On top of a floor post, this part passes the load of an adjusting screw into the column's walls; the column is 82 x 41 mm, made of two channels back to back with 2.5 mm walls, each with a 22 mm slot in its outer end face, between lips that turn in to 8 mm from that face. Taking the centre of the column's top as datum, the screw stands 20.5 mm along the long axis, its M20 nut is fixed below the cap and centred by a pilot 22.8 mm across and 2 mm high, and a 42 mm washer bears on top. The screw brings 15 kN straight down or 4.5 kN with 196 N m of bending; the cap must find its own stop against the slotted face nearest the screw, cover no more than 60 mm of that slot, and suit indoor air and 20,000 posts a year.

The washer reaches past the inner faces of the channel's sides and web, so the plate mainly has to pass load straight down and resist the screw's bending. I use 6 mm S355, cut to the column's 82 x 41 mm outline so that it bears on both channels. How it takes the 196 N m is left to a test.

For the stop, a tab turns down over the slot and lies flat on the lips. Its neck is 18 mm wide, so it bends inside the 22 mm slot. Relief slots 6 mm wide on either side keep the bend from tearing the plate and leave room for weld. Below the neck the tab widens to 41 mm, and it ends 44 mm below the column's top.

A progressive die makes the shape. The 23 mm hole for the nut's pilot is drilled after bending, as its edge lies only 4 mm from the bend. The cap is zinc plated with its nut.

The part in CadQuery (millimetres):

```python
"""Cap."""

import cadquery as cq

STRUT = 41
PLATE = 6
CAP_CORNER, CAP_BEND = 3, 4.8
TAB_SHOULDER, TAB_DROP, TAB_CORNER = 12, 50, 2
NECK_W, RELIEF_W, RELIEF_DEPTH = 18, 6, 6.5  # the neck bends inside the slot, and its root rests on the lips
STUD_HOLE = 23  # centres the weld nut by its pilot
STUD_X = STRUT / 2

root = STRUT - RELIEF_DEPTH

cap = (
    cq.Workplane("XY")
    .box(2 * STRUT, STRUT, PLATE, centered=(True, True, False))
    .edges("|Z")
    .fillet(CAP_CORNER)
    .faces(">Z")
    .workplane(origin=(STUD_X, 0, 0))
    .hole(STUD_HOLE)
)
window = cq.Workplane("XY", origin=(STRUT, 0, 0)).rect(2 * CAP_BEND, NECK_W).extrude(PLATE)
reliefs = (
    cq.Workplane("XY", origin=(STRUT, 0, 0))
    .rarray(1, NECK_W + RELIEF_W, 1, 2)
    .slot2D(2 * RELIEF_DEPTH, RELIEF_W)
    .extrude(PLATE)
)
cap = cap.cut(window).cut(reliefs)

neck = (
    cq.Workplane("XZ")
    .moveTo(root, 0)
    .lineTo(STRUT - CAP_BEND, 0)
    .tangentArcPoint((STRUT, -CAP_BEND), relative=False)
    .lineTo(STRUT, PLATE - TAB_SHOULDER)
    .lineTo(STRUT + PLATE, PLATE - TAB_SHOULDER)
    .lineTo(STRUT + PLATE, -CAP_BEND)
    .tangentArcPoint((STRUT - CAP_BEND, PLATE), relative=False)
    .lineTo(root, PLATE)
    .close()
    .extrude(NECK_W / 2, both=True)
)

tab = (
    cq.Workplane("XY", origin=(STRUT, 0, PLATE - TAB_DROP))
    .box(PLATE, STRUT, TAB_DROP - TAB_SHOULDER, centered=(False, True, False))
    .edges("|X")
    .fillet(TAB_CORNER)
)

result = cap.union(neck).union(tab)
```
